Two of these hold out the front brush carrier of a sweeping robot and let it tilt up and down. Design one.

Its pivot axis, level and crosswise, is the datum.
- The pivot is a steel sleeve, 30 mm outside and 46 mm long, which is welded into this part and turns between hanger plates 56 mm apart.
- The carrier's crossbar, 50 mm high, has its rear face 490 mm ahead. The part is welded to it.
- A 40 mm square tie between the two is welded on 204 mm ahead. The lifting actuator pulls at a lug behind the tie, whose eye lies 154 mm ahead of the axis.
- In a threefold shock the carrier weighs 0.5 kN on each one and, from ahead, bends it with 145 N m at the tie. Driving against a wall pushes 1.1 kN along it.
- It leaves the robot's nose through a slot 74 mm wide.
- Outdoors, with water and grit.
- 400 a year.

The sleeve decides the size. A 30 mm hole across the part needs metal above and below it to weld to, and 40 mm square tube leaves about 5 mm each side. It matches the tie's height and clears the hanger plates by 8 mm on each side.

Bending is greatest just behind the tie, because the actuator pulls 50 mm behind the tie's middle. About the actuator's eye the carrier makes 145 + 0.5 × 50 = 170 N m, so the pivot holds down with 170 / 0.154 = 1,100 N, which over 204 mm bends the part with 225 N m. With a 4 mm wall and rounded corners its section modulus is 6,050 mm³, so that gives 37 MPa, far below the 235 MPa at which S235 yields. The hole costs nothing that matters, since bending falls to zero at the pivot. The 1.1 kN push is only 2 MPa.

The tube runs from 22 mm behind the axis to 490 mm ahead, 512 mm in all. The short tail leaves 7 mm of wall behind the hole for the weld. The hole is 30.2 mm, so the sleeve slides in and can be set square in the jig.

Plain S235 tube, sawn and bored, does the job. It is welded up with the carrier and powder-coated.

The part in CadQuery (millimetres):

```python
"""Beam. It is drawn on its side: the pivot axis is z, and x runs ahead to the crossbar."""

import cadquery as cq

TUBE = 40
TUBE_WALL = 4
BOOM_X = -630
KNUCKLE_X = -1140
SLEEVE_D = 30
TAIL_END = 22


def bar(start, end, w=TUBE, h=TUBE, wall=TUBE_WALL):
    """Square tube along x."""
    section = cq.Workplane("YZ", origin=(start, 0, 0))
    bore = section.rect(w - 2 * wall, h - 2 * wall).extrude(end - start)
    return section.rect(w, h).extrude(end - start).edges("|X").fillet(wall).cut(bore)


length = BOOM_X - KNUCKLE_X - TUBE / 2

barrel = cq.Workplane("XY").circle((SLEEVE_D + 0.2) / 2).extrude(TUBE, both=True)
tube = bar(-TAIL_END, length).cut(barrel)

result = tube
```
